A cover over a tuning drive also holds the thrust bearing from which its screw hangs. Heights are from the flange it stands on.

- Base: 50.8 mm flange with an M45 × 1.5 male step, 12 mm high.
- Thrust bearing: 16 mm outside, 5 mm high, seated at 52 mm. The screw's 15 mm collar fills the space above it, up to 59 mm.
- The screw's 7.98 mm journal passes down through the seat. A 14 mm shim and a circlip turn below it, from 48.1 mm downward.
- A rising nut, with a 21 mm flange and flats 19 mm across, must stop with its top at 41.5 mm.
- Inside, clear 29 mm diameter up to 16 mm.
- Outside, no wider than 50.8 mm.
- 133 N downward in service; 450 N either way at the stops.
- -55 to 125 °C; 1,500 a year at low cost.

At 1,500 a year a moulding costs less than turning a hollow dome from solid. Glass-filled PBT keeps enough strength at 125 °C.

The outside starts at 50.8 mm and tapers by 1.5° into a domed top. Above the thread, the wall is 3.6 mm. A sleeve hangs under the bearing seat, ending at 41.5 mm, with a 17 mm bore and 21.3 mm outside at its mouth. It stops the nut's flange and leaves room for shim and circlip. Its 1° drafts let the core withdraw downward.

The floor under the bearing is also 3.6 mm. At 450 N it bends at about 6 × 450 × 2.4 / (π × 16.8 × 3.6²) = 9.5 MPa.

Moulding alone won't keep the bearing square to the base, so the 16.1 mm pocket, the 8.2 mm shaft hole and the thread are machined afterwards. A blank left solid at the pocket would be 10.6 mm thick there, and would shrink into voids under the bearing. So the mould has a core there, 15 mm across at its tip and 6.5 mm deep, with 1° of draft to withdraw upward. It thins the blank's floor to 4.1 mm, near the 3.6 mm of the walls, and leaves about 0.5 mm to machine. The thread is 13 mm deep, 1 mm more than the step, so the foot seats.

The part in build123d (millimetres):

```python
"""Housing."""

from math import cos, radians, sin, tan
from build123d import *

END_Z = 112.5
HOUSING_Z = 117
HOUSING_TOP = 176
NECK_D = 50.8  # the flange that the housing stands on
STROKE = 22.5
END_T = 16.5
STEP_D = 45
STEP_PITCH = 1.5
END_TOP = END_Z + END_T
GUIDE_FLANGE_T = 4
NUT_Z = END_TOP + GUIDE_FLANGE_T
NUT_FLANGE_T = 3
HOUSING_H, HOUSING_DRAFT = HOUSING_TOP - HOUSING_Z, 1.5
DOME_START, DOME_R, CROWN_R = 41.5, 22, 8
HOUSING_WALL, HOUSING_THREAD_L = 3.6, 13
POCKET_D, POCKET_H, POCKET_DRAFT, POCKET_WALL, ROOT_R = 16.1, 7, 1, 2.6, 1.2
POCKET_CORE_D, POCKET_CORE_H = 15, 6.5  # moulded hollow, leaves about 0.5 to machine
SHAFT_HOLE_D, SLEEVE_BORE = 8.2, 17
STOP_H = NUT_Z + NUT_FLANGE_T + STROKE - HOUSING_Z  # a sleeve under the bearing seat stops the nut at the top of its stroke


def dome(inset):
    """The housing's outer form, or the same a wall further in."""
    draft = radians(HOUSING_DRAFT)
    centre = Vector(NECK_D / 2 - DOME_START * tan(draft) - DOME_R * cos(draft), DOME_START - DOME_R * sin(draft))
    with BuildPart() as body:
        with BuildSketch(Plane.XZ) as half:
            with BuildLine():
                arc = CenterArc(centre, DOME_R - inset, HOUSING_DRAFT, 90 - HOUSING_DRAFT)
                Polyline(arc @ 1, (0, (arc @ 1).Y), (0, 0), (NECK_D / 2 - inset / cos(draft), 0), arc @ 0)
            make_face()
            Rectangle(NECK_D, HOUSING_H - inset, align=Align.MIN, mode=Mode.INTERSECT)
            fillet(half.vertices().group_by(Axis.Y)[-1].sort_by(Axis.X)[-1], CROWN_R - inset)
        revolve()
    return body.part


def housing_blank():
    with BuildPart() as housing:
        add(dome(0))
        add(dome(HOUSING_WALL), mode=Mode.SUBTRACT)
        with BuildSketch(Plane.XY.offset(STOP_H)):
            Circle(POCKET_D / 2 + POCKET_WALL)
        extrude(amount=HOUSING_H - HOUSING_WALL / 2 - STOP_H, taper=-POCKET_DRAFT)
        fillet(housing.edges(Select.NEW), ROOT_R)
        with BuildSketch(Plane.XY.offset(STOP_H)):
            Circle(SLEEVE_BORE / 2)
        extrude(amount=HOUSING_H - POCKET_H - HOUSING_WALL - STOP_H, taper=POCKET_DRAFT, mode=Mode.SUBTRACT)
        fillet(housing.edges(Select.LAST).sort_by(Axis.Z)[-1], ROOT_R)
        with BuildSketch(Plane.XY.offset(HOUSING_H - POCKET_CORE_H)):
            Circle(POCKET_CORE_D / 2)
        extrude(amount=POCKET_CORE_H, taper=-POCKET_DRAFT, mode=Mode.SUBTRACT)  # no thick floor to shrink into voids
    return housing.part


with BuildPart() as housing:
    add(housing_blank())
    with Locations((0, 0, HOUSING_H)):
        CounterBoreHole(SHAFT_HOLE_D / 2, POCKET_D / 2, POCKET_H)  # seat of the thrust bearing
    Hole((STEP_D - STEP_PITCH) / 2, HOUSING_THREAD_L + STEP_PITCH)
    Hole(STEP_D / 2, HOUSING_THREAD_L)

result = housing.part
```
